Each hydraulic cylinder on our excavator ends in an eye at its base and another at its rod. One design should serve all five cylinders, which makes 4,000 a year.

The eye works between two lugs 52 mm apart. It takes a pressed-in bush, 50 mm outside and 50 mm long, for a 40 mm pin. Its other end is welded to a flat face 70 mm from the pin's centre: either the end of a 40 or 45 mm rod, or a cap at least 85 mm in diameter. On one rod a guard block is also welded to the eye's flank, 42 mm from the pin's centre, and wants a flat there.

The largest cylinder pushes with 134 kN and pulls with 100 kN. The joint works in mud. Its grease comes through the pin, which is drilled for it, to a groove inside the bush.

I cut the eye from 50 mm S355 plate. That matches the bush's length, leaves 1 mm to each lug and needs no machining of the sides. The bore is reamed to 50 mm for the press fit.

The head is 42 mm in radius, so 17 mm of metal surrounds the bore. When the largest cylinder pulls, the two sides carry 100,000 / (2 × 17 × 50) = 59 MPa.

From the pin's centre back the flanks run straight, 84 mm apart, and give the guard block its flat. This flat is 36 mm long and the block 52 mm, so 16 mm of the block overhangs the round head, and only the rest is welded. The flanks then taper to 60 mm at the weld face. That face is 60 × 50 mm. A 45 mm rod presses on it with 84 MPa at full push. The step left round the rod for the fillet is only 2.5 mm at the narrowest, so this weld has still to be tested at the full pull. On a cap the step lies on the cap instead.

One profile for both ends means one cutting program and one reaming jig.

The model, in CadQuery:

```python
"""Cylinder eye."""

import cadquery as cq

BUSH_D = 50
BUSH_L = 50
EYE_R = 42
NECK = 70

outline = [(-EYE_R, -EYE_R), (35, -EYE_R), (NECK, -30), (NECK, 30), (35, EYE_R), (-EYE_R, EYE_R)]

result = (
    cq.Workplane("XY")
    .polyline(outline)
    .close()
    .extrude(BUSH_L / 2, both=True)
    .edges("|Z")
    .edges("<X")
    .fillet(EYE_R - 1)
    .faces(">Z")
    .workplane(origin=(0, 0, 0))
    .hole(BUSH_D)
)
```
